- Holds a ribbed sheet-metal fascia in front of a building's roof edge.
- Datum: the wall's outer face and the bracket's centre line; heights are from the ground.
- Behind it are steel posts, which reach at least 50 mm to either side of the centre line and end at 4,310 mm.
- The fascia runs from 4,100 to 5,000 mm, with bends of 22 mm inside radius at its foot and top. The backs of its grooves lie 131.2 mm in front of the wall, every 100 mm from 4,200 to 4,900 mm.
- At four of the twelve places two fascia sheets meet on the centre line. At the building's corners there is only one sheet.
- Tapping screws of 4.8 mm come through the lowest and highest grooves, 25 mm from the centre line.
- Load: up to 35 kg of fascia, and wind.
- Outdoors, -40 to +40 °C.
- 480 a year.

The fascia needs a flat seat 131.2 mm in front of posts that end far below its top. A C folded from 2 mm mild steel gives both faces with two bends: the back is welded to the post, and the front carries the screws. Left open, the C is too weak in wind, so a welded plate closes it into a box.

- **Height.** It runs from 4,122 to 4,978 mm, 22 mm short of the fascia at each end, to stay clear of its bends. The lowest 188 mm lies on the post. The weight pulls there with 35 x 9.81 x 0.131 = 45 N m.
- **Free end.** The upper 668 mm stands above the post, so its stiffness in wind has to be tested.
- **Closed side.** Where two sheets of 4.5 m meet, a wind suction of 1 kN/m² pulls on the screws with 4.5 x 0.9 x 1,000 = 4,050 N, on average 50 mm from the web. In an open C that would put 203 N m on the front fold. Even if all 856 mm of the fold shared it equally, the stress would be 6 x 202,500 / (856 x 2²) = 355 MPa, and the steel yields at 235 MPa. So a 2 mm plate of 127 x 856 mm is welded between the free edges of the two faces. Half the pull then goes to each side of the box, over 25 mm: 2,025 x 25 = 50,600 N mm, or 89 MPa if shared equally. Really it gathers at the two screw heights, 25,300 N mm at each, and may yield the steel a little round the holes. But even the nearest 156 mm of the front, with its corners taken as hinges, folds only at 235 x 156 x 2² / 4 = 36,700 N mm.
- **Holes.** Four 3.8 mm pilot holes, 25 mm to each side of the centre line, take the ends of two sheets. At a corner only one pair is used, but a single pattern then fits all twelve places.

It is painted after welding, inside too: the box stays open at both ends, which also lets water out.

The model, in build123d:

```python
"""Fascia bracket."""

from math import radians, tan
from build123d import *

SIDES = (-1, 1)
PILOT = 3.8
POST = 100
FASCIA_Z, FASCIA_H, FASCIA_OUT, FASCIA_T = 4100, 900, 150, 0.8
RIB_PITCH = 100
RIB_DEPTH = 18
RIB_R = 22
FASCIA_SCREW_Z, FASCIA_SCREW_EDGE = (FASCIA_Z + RIB_PITCH, FASCIA_Z + FASCIA_H - RIB_PITCH), 25
FASCIA_SEAT, BRACKET_T = FASCIA_OUT - RIB_DEPTH - FASCIA_T, 2
CUT = Mode.SUBTRACT


def disc(d, u=0, v=0):
    return Face(Wire.make_circle(d / 2, Plane((u, v, 0))))


def folded(line, t, r=None):
    """The section of sheet or flat bar t thick about its middle line, bent to the inside radius r (t if left out)."""
    points, radius = [Vector(*p) for p in line], (r or t) + t / 2
    ways = [(b - a).normalized() for a, b in zip(points, points[1:])]
    lefts = [Vector(-w.Y, w.X) for w in ways]
    edges = [Edge.make_line(points[i] - lefts[i] * t / 2, points[i] + lefts[i] * t / 2) for i in (0, -1)]
    for side in (-t / 2, t / 2):
        start = points[0] + lefts[0] * side
        for i, corner in enumerate(points[1:-1]):
            turn = radius if ways[i].cross(ways[i + 1]).Z > 0 else -radius
            centre = corner - ways[i] * radius * tan(radians(ways[i].get_angle(ways[i + 1]) / 2)) + lefts[i] * turn
            arc = [centre + n * (side - turn) for n in (lefts[i], (lefts[i] + lefts[i + 1]).normalized(), lefts[i + 1])]
            edges += [Edge.make_line(start, arc[0]), Edge.make_three_point_arc(*arc)]
            start = arc[2]
        edges.append(Edge.make_line(start, points[-1] + lefts[-1] * side))
    return Face(Wire.combine(edges, tol=1e-6)[0])


def extrude_on(plane, sketch, start, end, mode=Mode.ADD):
    faces = sketch if isinstance(sketch, list) else [sketch]
    extrude([plane.offset(min(start, end)) * face for face in faces], abs(end - start), dir=plane.z_dir, mode=mode)


def extrude_y(sketch, y0, y1, mode=Mode.ADD):
    """The sketch is drawn in (x, z)."""
    extrude_on(Plane.XZ, sketch, -y0, -y1, mode)


def extrude_z(sketch, z0, z1, mode=Mode.ADD):
    """The sketch is drawn in (x, y)."""
    extrude_on(Plane.XY, sketch, z0, z1, mode)


t = BRACKET_T
line = [(POST / 2, -t / 2), (-POST / 2, -t / 2), (-POST / 2, t / 2 - FASCIA_SEAT), (POST / 2, t / 2 - FASCIA_SEAT)]
plate = [(POST / 2 - t / 2, -t), (POST / 2 - t / 2, t - FASCIA_SEAT)]  # welded between the free edges, to close the C
with BuildPart() as bracket:
    extrude_z([folded(line, t), folded(plate, t)], FASCIA_Z + RIB_R, FASCIA_Z + FASCIA_H - RIB_R)
    extrude_y([disc(PILOT, s * FASCIA_SCREW_EDGE, z) for s in SIDES for z in FASCIA_SCREW_Z], -FASCIA_SEAT, t - FASCIA_SEAT, CUT)

result = bracket.part
```
